The rear of a palletizer's column is open in windows for access to the lift drive. They need a removable closure. Sizes are across from the column's middle, then up from its foot plate.

- The column is 300 wide; its rear corners are rounded from 138 mm outward. It ends at 3,430. A separate foot cover ends at 534.
- M5 threads are ready at ±118 and at 0, at heights 570, 1,140, 1,710, 2,280, 2,850 and 3,408.
- Those in the middle, except the top one, also hold a cable duct and clips on the outside.
- Two fixed screws stand proud at −83.5, heights 3,162 and 3,258, with heads 14 mm across. The closure must come off without touching them.
- No load beyond leads and knocks from cartons.
- Wiped with damp cloths, never painted. Yearly need: 20.

Nothing here calls for a fold: the threads lie in one plane and are at most 570 mm apart. So the cover is a flat 2 mm sheet of 304, laser-cut, with the edges of both faces sanded by 0.3 mm. The hands that lift it off also close round the inner face's edges, and sanding the outer face's alone would leave those sharp, as cut.

It is 276 wide and ends where the column's corners begin to round, so no edge stands off. It runs from 535 to the top at 3,430, 1 mm clear of the foot cover.

Eighteen holes of 6.6 mm take the M5 screws. That is 0.8 mm of play all round, which absorbs the errors of a welded column over 2.9 m. Two 17 mm holes pass over the fixed screw heads, so the lift drive's support stays bolted when the cover comes off.

The model, in build123d:

```python
"""Cover."""

from functools import cache
from build123d import *

CLEAR = {4: 4.5, 5: 5.5, 6: 6.6, 8: 9, 10: 11, 12: 13.5, 16: 17.5, 20: 22}
BUTTON = {4: (7.6, 2.2, 2.5), 5: (9.5, 2.75, 3), 6: (10.5, 3.3, 4), 8: (14, 4.4, 5), 10: (17.5, 5.5, 6)}  # ISO 7380: head, height, key
edge_break = 0.3  # of the cut edges that a hand meets, on pieces too large for the tumbler
col_w = 300
col_h = 3430
col_t = 5
col_r = 7
cover_t = 2
col_flat = col_w / 2 - col_t - col_r
row_pitch, row_count, cover_screw_x, top_row = 570, 5, 118, col_h - 22
rows = [row_pitch * (k + 1) for k in range(row_count)]
back_start = 535
lift_h = 3210
bulk_x = -91
bulk_t = 15
bulk_screw_pitch = 96
bulk_dowel_pitch = 180
duct_x = (12, 108)
duct_foot = 24
clip_rows = rows[3:]
Y = Vector(0, 1, 0)
LOW = (Align.CENTER, Align.CENTER, Align.MIN)
SIDES = (-1, 1)


def aim(point, way, x=None):
    """A place at the point whose z axis is way."""
    return Plane(origin=point, z_dir=way, x_dir=x).location


def about(size, middle=0):
    return middle - size / 2, middle + size / 2


def at_y(y, points):
    return [(a, y, b) for a, b in points]


def bosses(points, way, d, length, mode=Mode.ADD):
    with Locations(*[aim(p, way) for p in points]):
        Cylinder(d / 2, length, align=LOW, mode=mode)


def holes(points, way, d, depth):
    bosses(points, way, d, depth, Mode.SUBTRACT)


def break_edges(edges, size):
    """With no size, the piece stays as it is cut."""
    if size:
        chamfer(edges, size)


def rims(p, *ways):
    """The edges of the piece's farthest face each way."""
    return [e for way in ways for e in p.faces().sort_by(Axis((0, 0, 0), way))[-1].edges()]


def panel(us, vs, r=0, mode=Mode.ADD):
    """In a sketch: a rectangle between those sizes."""
    with Locations((sum(us) / 2, sum(vs) / 2)):
        RectangleRounded(us[1] - us[0], vs[1] - vs[0], r, mode=mode) if r else Rectangle(us[1] - us[0], vs[1] - vs[0], mode=mode)


cover_screws = [(s * cover_screw_x, h) for s in SIDES for h in (*rows, top_row)]
duct_screws = [(duct_x[0] - duct_foot / 2, h) for h in rows[:3]]
clip_screws = [(0, h) for h in clip_rows]
bulk_screws, bulk_dowels = ([(bulk_x + bulk_t / 2, lift_h + s * pitch / 2) for s in SIDES] for pitch in (bulk_screw_pitch, bulk_dowel_pitch))


@cache
def make_cover(edge=edge_break):
    with BuildPart() as p:
        with BuildSketch(Plane.XZ):
            panel(about(2 * col_flat), (back_start, col_h), 2)
        extrude(amount=-cover_t)
        break_edges(rims(p, Y, -Y), edge)  # hands close round both faces' edges
        holes(at_y(0, [*cover_screws, *duct_screws, *clip_screws, (0, top_row)]), Y, CLEAR[6], cover_t)
        holes(at_y(0, bulk_screws), Y, BUTTON[8][0] + 3, cover_t)  # it comes off over these heads
    return p.part


result = make_cover()
```
